The tail of an FPV quadcopter carries the battery socket, a satellite receiver of 18 x 18 x 5 mm that needs open sky, and two aerials in 5 mm holes; 1,500 are needed a year. With x from the centreline, y aft from the craft's middle and z from the ground, it is carried by two knurled 5 mm posts at x ±12, y 76.8, which stand between a lower deck at z 13.5, ending at y 79.9, and a top plate at z 36.5, ending at y 80.7. The XT60 socket, 16 x 8.4 mm, faces up at y 85.3 with its rim at z 40, its screw ears 22 mm apart with their upper faces at z 31, and its leads running forward below; side covers hook behind the side walls at y 82, z 25 to 33, and propellers sweep past at x 23.7. The spacing of the socket's ears is assumed, and must be measured on a bought socket before the mould is cut.

Plugging and pulling the battery is the daily load. The socket goes in from below, and its ears are screwed up against two bosses, so pulling the plug presses them onto the plastic; only plugging in loads the screws.

The part is a PC-ABS shell 52.5 mm long with its post sleeves, open below for the leads and injection moulded. Two sleeves slide over the posts with 0.3 mm of clearance. Only a 3 mm land, bored 4.92 mm, is pressed onto the knurl, which keeps the fitting force low.

The receiver clicks in from below onto two hooks, under a window in the roof. Steel reaching through that window forms the hooks' barbs, so they need no moving core. The roof slopes 31° down to the rear there, and levels out as the craft pitches forward in flight.

The side notches for the covers and the slots for an aerial tie need one slide in each wall.

The model, in CadQuery:

```python
"""Tail housing."""

import math
import cadquery as cq

BOTTOM_T = 3
ARM_T = 6
MIDDLE_T = 2.5
STACK_ROOM = 23
Z_BOTTOM = 2
Z_ARM = Z_BOTTOM + BOTTOM_T
Z_MIDDLE = Z_ARM + ARM_T
Z_DECK = Z_MIDDLE + MIDDLE_T
Z_TOP = Z_DECK + STACK_ROOM
POST_D = 5
POST_PLAY = 0.3
REAR_POST = (12, 76.8)
MIDDLE_END = 79.9
TOP_END = 80.7
SEAM = 0.2
TONGUE_Z = (25.1, 32.9)
TONGUE_END = 82.1
TAIL = [
    (73.7, (17.4, 10), (18.4, 20), (17.9, 24.5), (17, 36.3), (15.5, 37), (14, 37.8), (8, 38.3), (0, 38.3)),
    (81, (17.4, 10), (18.2, 20.5), (17.7, 24.7), (16.9, 36.3), (15.5, 37), (14, 37.8), (8, 38.3), (0, 38.3)),
    (90, (17.3, 10), (17.9, 21), (17.2, 25.2), (16.8, 37), (15, 37.5), (13.4, 39.6), (5, 39.8), (0, 39.8)),
    (98.5, (17.1, 10), (17.6, 21.5), (17, 26), (18, 38), (16.4, 39.5), (11.8, 40.6), (4.5, 39), (0, 40.6)),
    (106.8, (16.4, 10), (16.9, 20.5), (16.3, 28), (16.1, 35.8), (14.3, 36.6), (9.3, 38.7), (5, 38.6), (0, 38.6)),
    (113.8, (15.3, 10), (15.7, 19.5), (15.3, 27), (15.1, 30.2), (13.5, 32), (10, 34.4), (5, 34.4), (0, 34.4)),
    (125, (11.6, 10), (11.8, 19.5), (11.8, 25), (11.7, 27.3), (11, 27.6), (10, 27.7), (5, 27.7), (0, 27.7)),
]
TAIL_ROOM = [  # y, then (x, z) of the wall's top, the haunch and the ceiling
    (68, (15.8, 33.5), (14.8, 34.5), (0, 34.5)), (81.2, (15.8, 33.5), (14.8, 34.5), (0, 34.5)), (85.2, (15.8, 33.5), (14, 36.3), (0, 37.2)),
    (90, (15.5, 34.5), (13.8, 37), (0, 38)), (98.5, (15.3, 36.8), (12.5, 38), (0, 37.4)), (106, (14.7, 34.6), (9.2, 37.1), (0, 37.1)),
    (113.3, (13.6, 29.3), (9.5, 32.7), (0, 32.7)), (122.1, (10.8, 26.5), (9.2, 27.4), (0, 27.4))]
TAIL_PROFILE = [(74, Z_DECK), (MIDDLE_END + 0.2, Z_DECK), (MIDDLE_END + 0.2, 11.2), (96.6, 11.2), (98, 13.2), (105.2, 13.2), (107.8, 15.8), (113.5, 15.2), (125, 24.3), (127, 24.3), (127, 45), (73.6, 45)]
TAIL_GROOVE = [(78.3, 19.8), (84.3, 19.8, 1), (84.3, 10), (83.7, 10), (83.7, 19.2, 0.5), (78.3, 19.2)]
AERIAL_LUG = [(96.5, 11), (100, 16.4), (109, 16.4), (109, 11)]
AERIAL_TIE = (102.5, 15.2, 3.6, 1.3)
GROOVE_DEPTH = 0.45
POST_SLEEVE, POST_WEB, TAIL_DECK = 8.6, (4.3, 3), TAIL_ROOM[0][3][1]  # sleeves that the rear standoffs carry the tail by
POST_GRIP_D, POST_GRIP_Z = POST_D - 0.08, (21.8, 24.8)  # the land in each sleeve that the knurl is pressed into
AERIAL, AERIAL_D, AERIAL_SLEEVE, AERIAL_SLEEVE_Z = (12.9, 101.2), 5, 7.6, 33
GPS_BAY, GPS_BAY_Z = (18.1, 107.4, 121.2), 20  # the window: width, from y, to y, at the height where its draft begins
GPS_DEPTH = 5.2  # square to the roof
GPS_HOOK_Y, GPS_HOOK = (109, 117), [(8.5, -0.5), (9.3, -2.1), (10.05, -2.1)]  # the barb, in x and the height over the receiver's underside
GPS_STOP, GPS_STOP_Y, GPS_STOP_Z = (8, 1.1), 103.5, 31
TAIL_NOTCH = [(-9.2, 124.3), (9.2, 124.3), (10.6, 126), (-10.6, 126)]
DRAFT = 1
SOCKET_Y = 85.3
SOCKET = (16, 8.4, 16)
SOCKET_EAR_X = 11
SOCKET_EAR_Z = 31
SOCKET_BOSS, SOCKET_PILOT, SOCKET_PILOT_DEPTH = 4.8, 1.8, 5.5


def both_sides(half):
    """Corners of an outline that is symmetric about x = 0."""
    return half + [(-c[0], *c[1:]) for c in half[::-1] if c[0]]


def pairs(*places):
    return [(side * x, y) for x, y in places for side in (1, -1)]


def across(corners):
    """A prism across the whole width, through corners (y, z)."""
    return cq.Workplane("YZ", origin=(-20, 0, 0)).polyline(corners).close().extrude(40)


def faceted(sections):
    """A solid with flat facets through closed sections of equally many points."""
    def facet(*points):
        return cq.Face.makeFromWires(cq.Wire.makePolygon([cq.Vector(p) for p in points], close=True))

    faces = [facet(*sections[0]), facet(*sections[-1])]
    for near, far in zip(sections, sections[1:]):
        for k in range(len(near)):
            a, b, c, d = (cq.Vector(p) for p in (near[k - 1], near[k], far[k], far[k - 1]))
            if abs((b - a).cross(c - a).normalized().dot(d - a)) < 1e-7:
                faces.append(facet(a, b, c, d))
            elif (a - c).Length < (b - d).Length:
                faces += [facet(a, b, c), facet(a, c, d)]
            else:
                faces += [facet(a, b, d), facet(b, c, d)]
    return cq.Workplane(obj=cq.Solid.makeSolid(cq.Shell.makeShell(faces)))


def hull(rows):
    """A faceted solid, symmetric about x = 0, from rows of y and the (x, z) of its half section."""
    return faceted([[(x, y, z) for x, z in both_sides(list(half))] for y, *half in rows])


def rectangle(x, y, width, length):
    """Corners of a rectangle from its low corner, counterclockwise."""
    return [(x, y), (x + width, y), (x + width, y + length), (x, y + length)]


def drafted(corners, z, height, draft=DRAFT):
    """A prism on counterclockwise corners (x, y) whose sides lean outwards as they rise."""
    spread = height * math.tan(math.radians(draft))
    points = [cq.Vector(x, y, z) for x, y in corners]
    top = []
    for before, at, after in zip(points[-1:] + points, points, points[1:] + points[:1]):
        come, go = (at - before).normalized(), (after - at).normalized()
        top.append(at + (come - go) * (spread / come.cross(go).z) + cq.Vector(0, 0, height))
    return faceted([points, top])


def cones(places, diameter, z, height, draft=DRAFT):
    """Upright round pins that widen upwards by the draft."""
    r = diameter / 2
    end = r + height * math.tan(math.radians(draft))
    return cq.Workplane(obj=cq.Compound.makeCompound(
        [cq.Solid.makeCone(r, end, height, cq.Vector(x, y, z)) for x, y in places]))


def above(plane):
    """A block that fills the side of the plane that its normal points to."""
    return cq.Workplane(plane).rect(400, 400).extrude(200)


def tail_room():
    lean = math.tan(math.radians(0.6))
    room = hull([(y, (wall[0] + wall[1] * lean, 0), wall, haunch, ceiling) for y, wall, haunch, ceiling in TAIL_ROOM])
    return room.intersect(above(cq.Plane((0, TAIL_ROOM[-1][0], 0), (1, 0, 0), (0, -1, -lean))))


def tail_bosses():
    stop = rectangle(-GPS_STOP[0] / 2, GPS_STOP_Y - GPS_STOP[1], *GPS_STOP)
    return (
        cones(SOCKET_SCREWS, SOCKET_BOSS, SOCKET_EAR_Z, 8)
        .union(cones(pairs(AERIAL), AERIAL_SLEEVE, AERIAL_SLEEVE_Z, 7))
        .union(drafted(stop, GPS_STOP_Z, 7, 0.6 * DRAFT))
    )


def gps_plane(depth):
    """The plane that lies that far under the sloping ceiling of the tail."""
    near, far = (cq.Vector(0, row[0], row[3][1]) for row in TAIL_ROOM[-2:])
    normal = cq.Vector(1, 0, 0).cross(far - near).normalized()
    return cq.Plane(near - normal * depth, (1, 0, 0), normal)


def gps_window():
    """From above the roof down to the receiver's underside: the steel that forms it forms the barbs too."""
    width, start, end = GPS_BAY
    window = drafted(rectangle(-width / 2, start, width, end - start), GPS_BAY_Z, 22)
    return window.intersect(above(gps_plane(GPS_DEPTH)))


def gps_hooks():
    """Two hooks that hang from the window's sides; the window cuts their inner faces."""
    def height(depth, y):
        plane = gps_plane(depth)
        return plane.origin.z - (y - plane.origin.y) * plane.zDir.y / plane.zDir.z

    def section(y, way):
        seat, roof = (height(depth, y) for depth in (GPS_DEPTH, -0.4))
        corners = GPS_HOOK + [(GPS_HOOK[-1][0] + 0.15, roof - seat), (GPS_HOOK[0][0], roof - seat)]
        return [(x, y + way * z * math.tan(math.radians(DRAFT)), seat + z) for x, z in corners]

    hook = faceted([section(y, way) for y, way in zip(GPS_HOOK_Y, (-1, 1))])
    return hook.mirror("YZ", union=True)


def tail_side_cuts():
    """In each side wall: the notch for the side cover's hook and the slot for an aerial tie."""
    return (
        cq.Workplane("YZ", origin=(REAR_POST[0] + 0.8, 0, 0))
        .moveTo(TONGUE_END + SEAM - 12 / 2, sum(TONGUE_Z) / 2)
        .rect(12, TONGUE_Z[1] - TONGUE_Z[0] + 2 * SEAM)
        .moveTo(*AERIAL_TIE[:2])
        .slot2D(*AERIAL_TIE[2:])
        .extrude(30)
        .mirror("YZ", union=True)
    )


def tail_sleeves():
    height = TAIL_DECK - Z_DECK
    foot_d = POST_SLEEVE - 2 * height * math.tan(math.radians(DRAFT))
    web = rectangle(REAR_POST[0], REAR_POST[1] - POST_WEB[1] / 2, *POST_WEB)
    return (
        cones([REAR_POST], POST_SLEEVE, TAIL_DECK, Z_TOP - TAIL_DECK, -DRAFT)
        .union(cones([REAR_POST], foot_d, Z_DECK, height))
        .union(drafted(web, Z_DECK, height))
        .mirror("YZ", union=True)
    )


def tail_bores():
    """For the rear standoffs: clearance from below, a lead-in, the land that grips, and clearance above it, where the mould's pins meet."""
    free, grip, (low, high) = (POST_D + POST_PLAY) / 2, POST_GRIP_D / 2, POST_GRIP_Z
    return (
        cq.Workplane("XZ", origin=(*REAR_POST, 0))
        .polyline([(0, Z_DECK - 1), (free + 0.15, Z_DECK - 1), (free, low - 0.7), (grip, low), (grip, high), (free, high), (free + 0.2, Z_TOP + 1), (0, Z_TOP + 1)])
        .close()
        .revolve(360, (0, 0, 0), (0, 1, 0))
        .mirror("YZ", union=True)
    )


def tail_skin(depth=0):
    return hull([(y, *[(max(x - depth, 0), z) for x, z in half]) for y, *half in TAIL])


def tail_grooves():
    groove = across([corner[:2] for corner in TAIL_GROOVE])
    for y, z, radius in (corner for corner in TAIL_GROOVE if len(corner) == 3):
        groove = groove.edges(cq.selectors.NearestToPointSelector((0, y, z))).fillet(radius)
    return groove.union(across(AERIAL_LUG)).cut(tail_skin(GROOVE_DEPTH))


SOCKET_SCREWS = pairs((SOCKET_EAR_X, SOCKET_Y))


def make_tail_housing():
    top_plate = (
        cq.Workplane("XY")
        .box(40, 12, 10, centered=(True, False, False))
        .translate((0, TOP_END + SEAM - 12, Z_TOP))
    )
    socket_width = SOCKET[0] + 2 * SEAM
    socket = rectangle(-socket_width / 2, TOP_END, socket_width, SOCKET_Y + SOCKET[1] / 2 + SEAM - TOP_END)
    return (
        tail_skin()
        .cut(tail_room().cut(tail_bosses()))
        .intersect(across(TAIL_PROFILE).cut(top_plate))
        .union(tail_sleeves())
        .cut(tail_side_cuts())
        .cut(tail_grooves())
        .cut(tail_bores())
        .cut(drafted(socket, AERIAL_SLEEVE_Z, 9))
        .cut(cones(pairs(AERIAL), AERIAL_D, AERIAL_SLEEVE_Z, 9))
        .union(gps_hooks())
        .cut(gps_window())
        .cut(drafted(TAIL_NOTCH, 22, 20))
        .cut(cones(SOCKET_SCREWS, SOCKET_PILOT, SOCKET_EAR_Z, SOCKET_PILOT_DEPTH, -0.6 * DRAFT))
    )


result = make_tail_housing()
```
